A plasma torch must sit firmly while it cuts, yet give way when it hits a tipped-up part. Two rubber rings will hold it; you design what it lies in.

Heights are from the torch's tip. The barrel is 35 mm in diameter, from 52 to 295. The rings, 8 wide and 3 thick, go round torch and holder at 141 and 283, each pulling about 25 N.

Behind the holder are two saddles with 90 degree V seats, 15 thick, centred at 105.5 and 320.5. Each has an M4 thread in each face, 32 mm from the V's corner. A key 9.5 wide and 2 thick is welded inside, behind the barrel, from 185 to 239, and fixes the torch's height.

The torch must be able to slide out sideways and to tip backward. Sparks and water splash it. Sixty a year.

A V locates a round barrel on two lines and lets it out again, so I fold 3 mm DC01 sheet once, to 90 degrees. Each leg is 52 mm, and the piece runs from 38 to 443 above the tip.

The barrel touches each leg 20.5 mm from the corner. In a sideways crash it rides outward over the screws, so their holes are countersunk and the heads lie flush.

To let the tip swing backward, the corner is cut away over the lowest 57 mm, 30 mm along each leg. The torch then tips over the edge at 95, just below the lower saddle. Against the rings that takes about 25 x (46 + 188) / 95 = 62 N at the tip.

Notches 9 mm high and 8 mm deep in the legs' edges keep the rings at their heights. Laser, one fold and a countersink shape the part. Bare DC01 would rust in the splashes, so the trough is powder coated once the key is welded in. The countersinks are masked, because the trough is earthed through its screws.

CAD program (build123d, mm):

```python
"""Torch trough. Its screws lie flush, so that the torch can ride up either face in a crash.

The part's z counts from its lower end, 38 above the torch's tip.
SLIDE_Z, SADDLE_Z, STRAP_Z and TROUGH_Z count from the floor, 575 below the tip.
"""

from math import sqrt
from build123d import *

ROOT2 = sqrt(2)
LIFT_T = 15
FLOAT_ROD = 230
SLIDE = (64, 60, 60)
SLIDE_Z = 828
SADDLE_Z = [SLIDE_Z + SLIDE[2] + LIFT_T - FLOAT_ROD, SLIDE_Z + SLIDE[2]]
TORCH_D = 35
TROUGH_T, TROUGH_LEG, TROUGH_LENGTH, TROUGH_Z, TROUGH_SCREW = 3, 52, 405, 613, 32
STRAP_Z, STRAP, STRAP_NOTCH = (716, 858), (3, 8), 8
TROUGH_RELIEF = (30, 57)  # along each leg, and up: the torch tips back over its edge in a crash
TROUGH_HOLE, TROUGH_SINK = 5, 9  # for ISO 10642 M4
TROUGH_APEX = (TORCH_D / 2 + TROUGH_T) * ROOT2
SIDES = (-1, 1)
RIGHT = (1, 0, 0)
BACK = (0, 1, 0)
UP = (0, 0, 1)
ON = (Align.CENTER, Align.CENTER, Align.MIN)
CUT = Mode.SUBTRACT


def at(point, z=UP, x=None):
    """A place: its origin, and the ways in which its z and x point."""
    return Location(Plane(point, x or (BACK if z[0] else RIGHT), z))


def outline(*points):
    """A polygon through (x, y), or (x, y, radius) at a rounded corner."""
    with BuildSketch() as sketch:
        Polygon(*[p[:2] for p in points], align=None)
        for x, y, radius in (p for p in points if len(p) == 3):
            fillet(sketch.vertices().sort_by_distance((x, y, 0))[0], radius)
    return sketch.sketch


def bend_radii(line, t, outer=True):
    """The inner points of a sheet's line, each with its radius; the inside radius is one thickness."""
    lefts = [(b[0] - a[0]) * (c[1] - b[1]) > (b[1] - a[1]) * (c[0] - b[0]) for a, b, c in zip(line, line[1:], line[2:])]
    return [(*point, 2 * t if left == outer else t) for point, left in zip(line[1:], lefts)]


def folded(line, t):
    """Section of a folded sheet: one face follows the line, and the metal lies on its left."""
    normals = [Vector(a[1] - b[1], b[0] - a[0]).normalized() for a, b in zip(line, line[1:])]
    shifts = [(m + n) * (t / (1 + m.dot(n))) for m, n in zip(normals[:1] + normals, normals + normals[-1:])]
    far = [(x + s.X, y + s.Y) for (x, y), s in zip(line, shifts)]
    return outline(line[0], *bend_radii(line, t), line[-1], far[-1], *bend_radii(far, t, False)[::-1], far[0])


def vee_seats(apex, z, along=TROUGH_SCREW):
    """A place on each outer face of the trough's V, looking toward the torch."""
    return [at((s * along / ROOT2, apex - along / ROOT2, z), (-s, -1, 0), UP) for s in SIDES]


TROUGH_SEATS = [place * Pos(Z=TROUGH_T) for z in SADDLE_Z for place in vee_seats(TROUGH_APEX, z + LIFT_T / 2 - TROUGH_Z)]

tip = TROUGH_LEG / ROOT2
with BuildPart() as part:
    extrude(folded([(tip, TROUGH_APEX - tip), (0, TROUGH_APEX), (-tip, TROUGH_APEX - tip)], TROUGH_T), TROUGH_LENGTH, dir=UP)
    with Locations(Pos(0, TROUGH_APEX) * Rot(Z=45)):
        Box(2 * TROUGH_RELIEF[0], 2 * TROUGH_RELIEF[0], TROUGH_RELIEF[1], align=ON, mode=CUT)
    with Locations(TROUGH_SEATS):
        CounterSinkHole(TROUGH_HOLE / 2, TROUGH_SINK / 2, TROUGH_T, 90)
    for z in STRAP_Z:
        with Locations(vee_seats(TROUGH_APEX, z - TROUGH_Z, TROUGH_LEG)):
            Box(STRAP[1] + 1, 2 * STRAP_NOTCH, 3 * TROUGH_T, mode=CUT)

result = part.part
```
